A cart for wire reels has level bars, 2.5 mm thick and 40 mm tall, across each side. Between two of them, whose facing edges are 160 mm apart, we need a piece that holds one end of a heavy reel's axle.

The axle's centre is midway between the bars, 80 mm from each edge. It measures 28.16 mm over its paint, turns in this piece, and is pulled out by hand to change the reel. A narrow reel pushed hard to one side puts its whole weight, 335 N, on this end. The piece should pass the load to both bars.

Allow for 0.08 mm of paint on every surface and for slight misalignment from joining. Dust and rain are normal. Yearly need: 12,000.

Because the load should reach both bars, the piece fills the whole gap: a flat plate 160 mm long, butt welded to the bar above and the bar below. It is 2.5 mm S235 steel, like the bars, so the faces line up.

The hole is in the centre and is 29 mm. Painted, it closes to 28.84 and leaves 0.68 mm of play on the axle's diameter, or 0.34 mm all round, for dirt and a little weld pull. A width of 50 mm leaves 10.5 mm of metal on each side of the hole. Even if all 335 N went one way through that section, the stress would be 335 / (2 x 10.5 x 2.5) = 6 MPa. The width is there for stiffness and clean punching more than for strength.

It is pierced and cropped from 50 mm strip, so the long edges need no cutting. The hole's burr side is coined to a 0.5 mm chamfer, which keeps a sharp edge off the axle's paint.

The model, in CadQuery:

```python
"""Upright strap, lying flat: x runs from bar to bar, and the origin is the hole's centre on the burr side."""

import cadquery as cq

PLATE_T = 2.5  # the same as the bars
STRAP_W, POST_W = 40, 50
STRAP_PITCH = 200
POST_L = STRAP_PITCH - STRAP_W
LARGE_D = 28
HOLE_PLAY = 1
HOLE_CHAMFER = 0.5  # takes the burr off the hole
length = POST_L
width = POST_W
axle_d = LARGE_D
places = [(0, 0)]

strap = (
    cq.Workplane("XY")
    .rect(length, width)
    .pushPoints(places)
    .circle((axle_d + HOLE_PLAY) / 2)
    .extrude(PLATE_T)
    .faces("<Z")
    .edges("%CIRCLE")
    .chamfer(HOLE_CHAMFER)
)

result = strap
```
